The fixed end of a moving cable loop needs something to hold on to. Inside a warehouse vehicle, four cables hang in a U of 50 mm radius between a rising platform and the chassis floor.

- The floor plate's top is the datum for height.
- The fixed legs stand upright in a row, 9 mm apart, each up to 6 mm thick. They must be free below 90 mm and held just above that.
- Two M5 threads in the floor, 30 mm apart, lie parallel to the row and 12 mm from the cables' centres, on the loop's side.
- At its lowest, the loop's underside comes within 7 mm of the floor at its middle, 50 mm from the row.
- The pull is a few newtons, repeated at every lift.
- Dry indoor air. 300 a year.

An angle bracket answers this: 3 mm DC01, laser-cut, one bend, zinc plated.

The upright is 125 mm high and 49 mm wide. Four cables at 9 mm pitch take up 33 mm, so holes 37 mm apart pass ties round the whole bundle. The two pairs of holes are at 101 and 117 mm, which holds the cables above the point where they must be free. The face stands 3 mm behind the cables' centres, so the thickest one lies flat on it.

The foot turns in under the loop, since the threads are there. It reaches only 28 mm from the upright's back, and the loop is still well up at that point: its lowest place is 50 mm from the row, and the screw heads are only 12 mm from it. Both foot holes are 5.5 mm, which leaves some room to line the post up.

CAD program (OpenSCAD, mm):

```openscad
// Cable post. The fixed leg of the carrier's cable loop is tied to it.

$fn = 96;

SIDES = [1, -1];  // left, right
CLEAR_5 = 5.5;
STOUT = 3;
LOOP_WEB_W = 49;
CABLE_POST_H = 125;
CABLE_POST_HOLES = [for (s = SIDES) [18, s * 15]];
FOOT_L = 28;
eps = 0.1;

function corners(dx, dy, centre = [0, 0]) =
    [for (a = SIDES, b = SIDES) centre + [a * dx / 2, b * dy / 2]];

function arc(centre, r, from, to, steps = $fn / 4) =
    [for (i = [0 : steps])
        let (a = from + (to - from) * i / steps)
        centre + r * [cos(a), sin(a)]];

// Holes through a sheet that lies on the XY plane.
module holes(points, d) {
    for (p = points)
        translate([p[0], p[1], -eps])
            cylinder(d = d, h = STOUT + 2 * eps);
}

// The section of a strip folded square, with an inner radius of its gauge.
module folded(foot, height, gauge) {
    centre = [2 * gauge, 2 * gauge];
    polygon(concat(
        [[foot, 0], [foot, gauge]],
        arc(centre, gauge, 270, 180),
        [[gauge, height], [0, height]],
        arc(centre, 2 * gauge, 180, 270)
    ));
}

difference() {
    rotate([90, 0, 0])
        linear_extrude(height = LOOP_WEB_W, center = true)
            folded(FOOT_L, CABLE_POST_H, STOUT);

    // for two cable ties
    rotate([90, 0, 90])
        holes(corners(LOOP_WEB_W - 12, 16, [0, CABLE_POST_H - 16]), CLEAR_5);

    holes(CABLE_POST_HOLES, CLEAR_5);
}
```
